- Connects two neighbouring battery cells in series, plus to minus, at one end of a pack.
- Datum: the pack's axis, with x midway between the two cells. Their centres lie at x 6.8, y 11.8 and y −11.8; both end faces are level.
- Each joint is made by laser through an 8 mm hole over the cell's centre.
- The plus cell's rim is minus, and lies 0.3 mm below its contact. A fish-paper ring, Ø11.5 to Ø20.2 and 0.25 mm thick, is stuck on the rim before the strip is laid on.
- A thin sense wire is soldered on at x 16.5, y 0, outside the cells' contact areas.
- Keep 3 mm clear of a third cell, Ø21.4, centred at x −13.6, and of a Ø4.8 sleeve on the axis.
- 23 A lasting, 35 A for a second.
- Dry air inside a sealed housing; 40,000 a year.

Current and welding pull in opposite ways: a thick strip runs cooler, a thin one takes a laser spot without heating the cell. Copper 0.3 mm thick suits both.

The narrowest way between the cells is about 6 mm wide, or 1.8 mm². Over 24 mm that is 0.23 milliohm, and 23 A lose 0.12 W in it.

Over each cell the strip widens to a 10 mm pad with cut corners, which covers the 8 mm welding hole with some room for misplacement. Between the pads the inner edge bends outward to x 7.2, well away from the rod's sleeve.

A tongue 4 mm wide runs out to x 17.5. It gives the sense wire a place to be soldered away from the welds.

The piece is flat, so it is blanked from strip in one step. Its corners are rounded by 0.5 mm, and tumbling takes off the burrs. That matters on the plus cell, where only the paper ring parts the strip from the rim: a burr through it would short the cell.

The model, in CadQuery:

```python
"""Cell bridge. Joins two columns of cells; its tongue takes the sense wire."""

import math
import cadquery as cq

CELL_R = 13.6
STRIP_T = 0.3
STRIP_W = 6
STRIP_CORNER = 0.5
PADDLE = 10
BRIDGE_FROM, BRIDGE_TO, BRIDGE_TAB, TONGUE_W = 7.2, 14.5, 17.5, 4


def polar(r, angle):
    return r * math.cos(math.radians(angle)), r * math.sin(math.radians(angle))


def paddle(x, y):
    """The eight corners of a strip's end about a cell's axis, anticlockwise from -x."""
    a, b = PADDLE / 2, STRIP_W / 2
    return [(x + u, y + v) for u, v in ((-a, -b), (-b, -a), (b, -a), (a, -b), (a, b), (b, a), (-b, a), (-a, b))]


BRIDGE_PADDLE = paddle(*polar(CELL_R, 60))
BRIDGE_OUTLINE = [(BRIDGE_TAB, TONGUE_W / 2), (BRIDGE_TO, TONGUE_W / 2), (BRIDGE_PADDLE[4][0], STRIP_W), *BRIDGE_PADDLE[4:], BRIDGE_PADDLE[0], (BRIDGE_FROM, TONGUE_W / 2)]
BRIDGE_OUTLINE += [(x, -y) for x, y in reversed(BRIDGE_OUTLINE)]


bridge = (
    cq.Workplane("XY")
    .polyline(BRIDGE_OUTLINE)
    .close()
    .extrude(STRIP_T)
    .edges("|Z")
    .fillet(STRIP_CORNER)
)

result = bridge
```
